A wooden propeller is clamped on a motor shaft by a nut and a conical spring washer, which keeps the grip as the wood dries. A washer must spread that force over the wood.

- Propeller hub: beech, 38 mm diameter, flat face.
- Shaft: M10, standing 27 mm out of the hub's face.
- Above the washer: spring washer, 20 mm outside and 10.2 inside, 1.2 high when set; then a lock nut 11.4 high.
- Clamping force: 1,500 N. Keep the pressure on the wood under 3 MPa.
- It turns at up to 7,500 rpm, outdoors in rain.
- 60 a year.

Under the spring washer alone the wood would see 1,500 N on about 230 mm², or 6.5 MPa. A disc of 36 mm with a 10.2 bore has 936 mm² and brings that down to 1.6 MPa. It stays 1 mm inside the hub's edge all round.

It is turned from 6061, so that it runs true at speed, then parted off and faced. Bare 6061 stands the rain. The bore has 0.2 of play on the shaft.

The washer is 4 mm thick. The outer 4 mm of its radius slope down to a rim 2 high, where little bending is left, and the flat of 28 on top seats the 20 mm spring with room to spare. With spring and nut the stack is 16.6 high, so about 10 mm of shaft stands out and the nut has its full thread.

The model, in build123d:

```python
"""Propeller washer."""

from build123d import *

SHAFT_D = 10
PUSH_HUB, WASHER_T = (38, 20), 4
WASHER_OUTSIDE = [(PUSH_HUB[0] / 2 - 1, 0), (PUSH_HUB[0] / 2 - 1, WASHER_T - 2), (PUSH_HUB[0] / 2 - 5, WASHER_T)]
WASHER_BORE = SHAFT_D + 0.2
profile = WASHER_OUTSIDE + [(WASHER_BORE / 2, WASHER_T), (WASHER_BORE / 2, 0)]
axis = Axis.Z

with BuildPart() as part:
    with BuildSketch(Plane.XY if axis == Axis.Y else Plane.XZ):
        Polygon(*profile, align=None)
    revolve(axis=axis)

result = part.part
```
